A scanning lidar has to look out through a slot in a guide robot's base, and must come out from below for cleaning or exchange without opening the covers. Design what holds it.

- The chassis plate's underside is the datum. The slot is open from 78 to 111 above it.
- The lidar weighs 190 g. Its base is 66 × 66 with four M3 threads 44 apart each way. It scans 52 above its base.
- The chassis has a window 78 long and 84 wide. The lidar's axis lies on the window's middle line, 4 ahead of its centre.
- Four M3 threads in the plate lie round that axis, 40 apart lengthwise and 102 crosswise, and are reached from below.
- A sill runner hangs on each side, from 54 to 95.5 below the datum, and reaches past the window at both ends. The two runners are 104 apart, and their brackets, which rise to the plate, 120. Each runner comes off downward with its bracket, by two M5 screws from below.
- Above the plate, the lidar's round head passes a 66 mm hole with 2 mm to spare all round.
- Dry indoor use with floor dust and light shaking; 1,500 a year.

The lidar must leave downward, so its holder has to pass the window too and fasten from underneath. A hat-shaped strip does both: two feet under the chassis plate, two legs up through the window and a flat top for the lidar. The feet measure 118 mm across, which fits between the runners' brackets but not between the runners, 104 mm apart. So both runners come off with their brackets, four screws in all, before the lidar can drop out; the covers stay on.

The top stands 41 mm above the datum, which puts the scan at 93 mm, close to the middle of the slot. Over the legs it is 79 mm wide, so it clears the 84 mm window by about 2.5 mm a side. The underside stays open, and a driver reaches the lidar's four screws between the legs.

For 190 g, 1.5 mm mild steel is ample. Four bends turn a 60 mm wide strip into a stiff portal, so no gussets or welds are needed. It is laser-cut, bent and zinc-plated, with 3.4 mm holes that let the lidar be centred in its opening before the screws are tightened.

The model, in CadQuery:

```python
"""Lidar bracket, where it sits in the robot: z = 0 is the floor, the chassis plate's underside is z = 100, and ahead is -x."""

import cadquery as cq

SIDES = (-1, 1)
CLEAR = {2: 2.4, 2.5: 2.9, 3: 3.4, 4: 4.5, 5: 5.5, 6: 6.6, 8: 9}  # clearance holes
GAUGE_16 = 1.52
BEND_R = {GAUGE_16: 1.6}
CHASSIS_Z = 100
LIDAR_X, LIDAR_Z, LIDAR_HOLES = -170, 141, 44
LIDAR_FEET = [(LIDAR_X + x, s * 51) for x in (-20, 20) for s in SIDES]


def hat(half, foot, low, high):
    """The path of a hat section's underside."""
    return [(-foot, low), (-half, low), (-half, high), (half, high), (half, low), (foot, low)]


def at_bend(edge):
    """Whether an edge lies at a bend, not at the end of a foot."""
    return abs(edge.Center().y) < 50


underside = hat(38, 59, CHASSIS_Z - GAUGE_16, LIDAR_Z - GAUGE_16)
upside = hat(38 + GAUGE_16, 59, CHASSIS_Z, LIDAR_Z)

bracket = (
    cq.Workplane("YZ", origin=(LIDAR_X - 30, 0, 0))
    .polyline(underside + upside[::-1])
    .close()
    .extrude(60)
)

# inside of the bends, then the outside
bracket = bracket.edges("|X and (not (<Z or >Z))").filter(at_bend).fillet(BEND_R[GAUGE_16])
bracket = bracket.edges("|X and (<Z or >Z)").filter(at_bend).fillet(BEND_R[GAUGE_16] + GAUGE_16)

bracket = (
    bracket
    .faces(">Z").workplane(origin=(0, 0, LIDAR_Z))
    .pushPoints(LIDAR_FEET)
    .hole(CLEAR[3])
    .faces(">Z").workplane(origin=(LIDAR_X, 0, LIDAR_Z))
    .rarray(LIDAR_HOLES, LIDAR_HOLES, 2, 2)
    .hole(CLEAR[3])
)

result = bracket
```
